At the front of our slope mower, standing grass has to reach the blades but stones must not fly out. Design the flexible curtain that closes this opening: one per machine, 300 a year.

It hangs outside a steel rim curved to a radius of 690 mm, which spans 37.5° to each side of the middle. Eleven M6 bolts, 76 mm apart along the curve, hold it under a steel strip 24 mm high that is centred on the bolts. Take the bolt line as datum. The blades' lower face turns 96 mm below it, and their tips come within 67 mm of the rim. At the lowest cut the ground is 116 mm below the datum. Stones, sun, wet grass and frost are normal.

The curtain must bend for grass and spring back. EPDM sheet of 5 mm does that and stands sun and frost. It is cut flat and takes its curve from the rim when bolted on, so no mould is needed for 300 a year.

It is 111 mm high: 12 mm above the bolts, level with the strip's edge, and 99 mm below. The lower edge therefore hangs 3 mm below the blades, and still clears the ground by 17 mm at the lowest cut.

Eight slits, 3 mm wide, divide it into nine flaps. Most are 99 mm wide; the end ones are 83 and 104 mm wide. A tuft then lifts one flap while its neighbours stay shut. The slits begin 3 mm below the strip, so the bolted band stays whole. Their upper ends are round, with a radius of 1.5 mm, because rubber tears from sharp corners, and from a square end the tear would run up into that band. The eleven holes are 6.6 mm. The curtain reaches both ends of the rim. Stopping only 1° short would leave a gap 12 mm wide beside the steel flank at each end, and stones could fly out there.

The model, in FreeCAD:

```python
"""Nose skirt."""

import math
import FreeCAD as App
import Part
from FreeCAD import Vector

O = Vector(0, 0, 0)
Y = Vector(0, 1, 0)
Z = Vector(0, 0, 1)
T_DECK = 3.04
T_LINK = 7.94
CLEAR = {3: 3.4, 4: 4.5, 5: 5.5, 6: 6.6, 8: 9, 10: 11, 12: 13, 16: 17}
RAIL_X = 408
SLEEVE_L = 47
SIDE_PLAY = 0.4
CRANK_IN = RAIL_X + SLEEVE_L / 2 + SIDE_PLAY
LINK_BUSH_L = T_LINK + 0.6
LUG_X = CRANK_IN - LINK_BUSH_L - T_DECK
NOSE_R = 690
NOSE_HALF_ANGLE = math.degrees(math.asin(LUG_X / NOSE_R))
SKIRT_T = 5
SKIRT_H = 111
STRIP_H = 24
SKIRT_BOLT_PITCH = 76
FLAP_W = 102
NOSE_BOLTS = [math.degrees(k * SKIRT_BOLT_PITCH / NOSE_R) for k in range(-5, 6)]


def nose_band(inner_r, t, top, height, half_angle, hole_d, slits=()):
    """A band in the curve that it has on the rim, with its row of holes and its slits; its origin is the centre of that curve, level with the holes."""
    section = Part.Face(Part.makePolygon([
        Vector(inner_r, 0, top),
        Vector(inner_r + t, 0, top),
        Vector(inner_r + t, 0, top - height),
        Vector(inner_r, 0, top - height),
        Vector(inner_r, 0, top),
    ]))
    section.rotate(O, Z, -90 - half_angle)
    band = section.revolve(O, Z, 2 * half_angle)

    hole = Part.makeCylinder(hole_d / 2, 20, Y * -(inner_r - 10), Y * -1)
    slit = flap_slit().translated(Y * -(inner_r - 10)).extrude(Y * -20)
    tools = [hole.rotated(O, Z, angle) for angle in NOSE_BOLTS]
    tools += [slit.rotated(O, Z, angle) for angle in slits]
    return band.cut(tools)


def flap_slit():
    """Its round upper end gives a tear no corner to start from."""
    r = 1.5
    top = -STRIP_H / 2 - 3
    left, right = Vector(-r, 0, top - r), Vector(r, 0, top - r)
    low_left, low_right = Vector(-r, 0, -SKIRT_H), Vector(r, 0, -SKIRT_H)
    return Part.Face(Part.Wire([
        Part.Arc(left, Vector(0, 0, top), right).toShape(),
        Part.LineSegment(right, low_right).toShape(),
        Part.LineSegment(low_right, low_left).toShape(),
        Part.LineSegment(low_left, left).toShape(),
    ]))


def make_nose_skirt():
    return nose_band(NOSE_R, SKIRT_T, STRIP_H / 2, SKIRT_H, NOSE_HALF_ANGLE, CLEAR[6], [math.degrees((k + 0.6) * FLAP_W / NOSE_R) for k in range(-4, 4)])


result = make_nose_skirt()
Part.show(result)
```
